Under a robot's deck, a 20 mm sleeve leaves the drive housing through a 24 mm wide slot in the side wall. The slot is open at the top, so that the housing can drop off; this part closes it above the sleeve and stays on the deck. From the deck's underside and the wall's outer face: the sleeve's axis lies 73.3 mm down and can rise 3 mm, a belt pulley turns 4 mm inside the face, and two M4 threads in the deck lie 16 mm inside it, 12 mm apart along the wall. A felt ring of 44 mm diameter lies against the wall round the sleeve. It must keep out dust and drips; 100 are made a year.

Only dust, drips and the deck's vibration act on it, so one laser-cut strip of 5052 sheet with a single fold is enough.

The hanging leg is 23 mm wide, which leaves 0.5 mm each side in the slot, so the housing slides past it. Its outer face is flush with the wall. At 1.9 mm thick, like the housing's own sheet, it clears the pulley by 2.1 mm. A fold one degree too tight brings the leg's end 1 mm inward, and the play of the screw holes can add 0.5 mm, so 0.6 mm remains; a 3 mm sheet would touch the pulley. The fold must be true to one degree.

The leg ends 59.3 mm below the deck, 14 mm above the sleeve's axis. The sleeve's radius takes 10 mm of that and its rise 3 mm, so 1 mm remains. The felt ring reaches 22 mm above the axis and overlaps the leg's end by 8 mm, which covers the gap.

Above the felt ring the leg alone doesn't keep out dust: a slit of 0.5 mm stays open along each side of it for 55 mm, as the round ring reaches only 18 mm above the axis there, and the fold's round outer edge leaves a small hole beside it under the deck. So a 40 mm wide strip of weatherproof adhesive tape goes over the leg and the wall once the housing is up, and overlaps the wall by 8 mm on each side. Its upper end lies 10 mm onto the deck's underside. Its lower end is tucked 6 mm behind the felt ring's top, to 16 mm above the axis, so the ring covers the last of the slits. The ring turns with the sleeve and rubs on the tape there, so the tape must be smooth and at most 0.2 mm thick. It is peeled off before the housing drops, and a new strip goes on afterwards.

The 24 mm flange lies against the deck, with two 5 mm holes for the M4 screws. They allow the leg to be centred in the slot.

The part in CadQuery (millimetres):

```python
"""Slot filler. Hangs from the deck and fills the housing's slot above the sleeve."""

import math
import cadquery as cq

SIDES = (-1, 1)
RAIL_D = 32
RAIL_Z = 36
DECK_T = 12.7
DECK_TOP = 173
DECK_Z = DECK_TOP - DECK_T
HUB_SLOT = 24
FILLER_T = 1.9  # like the housing; the pulley turns 4 inside the wall's outer face
FILLER_FLANGE = 24
FILLER_SHORT = 14
FILLER_SCREW = (16, 6)
DRIVE_D = 86
DRIVE_FLANK = math.radians(30)  # where the drive wheel's groove touches the round rail, above the level; it sets the height of the sleeve's axis
DRIVE_Z = RAIL_Z + RAIL_D / 2 * math.sin(DRIVE_FLANK) + DRIVE_D / 2
HUB_DROP = DECK_Z - DRIVE_Z
BOX_R = 3.2

# tape over leg and wall closes the slits of 0.5
filler = (
    cq.Workplane("XZ")
    .polyline([
        (FILLER_FLANGE, 0),
        (0, 0),
        (0, FILLER_SHORT - HUB_DROP),
        (FILLER_T, FILLER_SHORT - HUB_DROP),
        (FILLER_T, -FILLER_T),
        (FILLER_FLANGE, -FILLER_T),
    ])
    .close()
    .extrude(HUB_SLOT / 2 - 0.5, both=True)
    .edges(cq.selectors.NearestToPointSelector((FILLER_T, 0, -FILLER_T)))
    .fillet(BOX_R)
    .edges("<X and >Z")
    .fillet(BOX_R + FILLER_T)
    .faces(">Z")
    .workplane(origin=(0, 0, 0))
    .pushPoints([(FILLER_SCREW[0], s * FILLER_SCREW[1]) for s in SIDES])
    .hole(5, FILLER_T)
)

result = filler
```
